At each shoulder of a wearable frame, a pivot ends in a screw that would otherwise be in view. This cap hides it and keeps sand out. Datum: the floor of its seat, on the pivot's axis.

- The seat is a round recess, 30.2 mm across and 2 mm deep. Its floor is open inside 21 mm.
- An 18 mm washer lies level with the floor. On it stands a button head, 10.5 mm across and 3.3 mm high. Both turn with the joint and mustn't rub.
- The cap stays on for the life of the joint.
- It should look like a ribbed machine part.
- No load beyond knocks; outdoor use.
- 80 a year.

The head and washer shape the inside: a recess 19 across and 3.6 deep clears the washer by 0.5 all round and the head by 0.3 in height. Outside, the cap is 30 across for a 0.2 fit. It rests on a ring of floor about 4 wide, where glue holds it, since it needn't come off.

At 5.5 high it stands 3.5 above the seat, with a 2 mm bevel round the top. Six straight grooves, 1.6 wide and 4 apart, leave the ribs. They are only 0.8 deep, so 1.1 mm of roof remains over the screw.

PA12 from the powder bed prints recess and ribs together without supports. It is tough enough for knocks, and is blasted and dyed black.

The part in CadQuery (millimetres):

```python
"""Barrel cap. The ribbed cap over the barrel's screw."""

import cadquery as cq

MOVING = 0.3
LEAD = 0.4
BUTTON = {3: (5.7, 1.65), 4: (7.6, 2.2), 6: (10.5, 3.3)}  # ISO 7380 head
WASHER_D = 18
BARREL_CAP_D, BARREL_CAP_H, BARREL_CAP_RIBS = 30, 5.5, 4  # the ribs' pitch

result = (
    cq.Workplane("XY")
    .circle(BARREL_CAP_D / 2)
    .extrude(BARREL_CAP_H)
    .faces(">Z")
    .chamfer(2)
    .faces("<Z")
    .chamfer(LEAD)
    .faces("<Z")
    .workplane(origin=(0, 0, 0))
    .hole(WASHER_D + 1, BUTTON[6][1] + MOVING)
    .faces(">Z")
    .workplane(origin=(0, 0, BARREL_CAP_H))
    .rarray(1, BARREL_CAP_RIBS, 1, 6)
    .rect(2 * BARREL_CAP_D, 1.6)
    .cutBlind(-0.8)
)
```
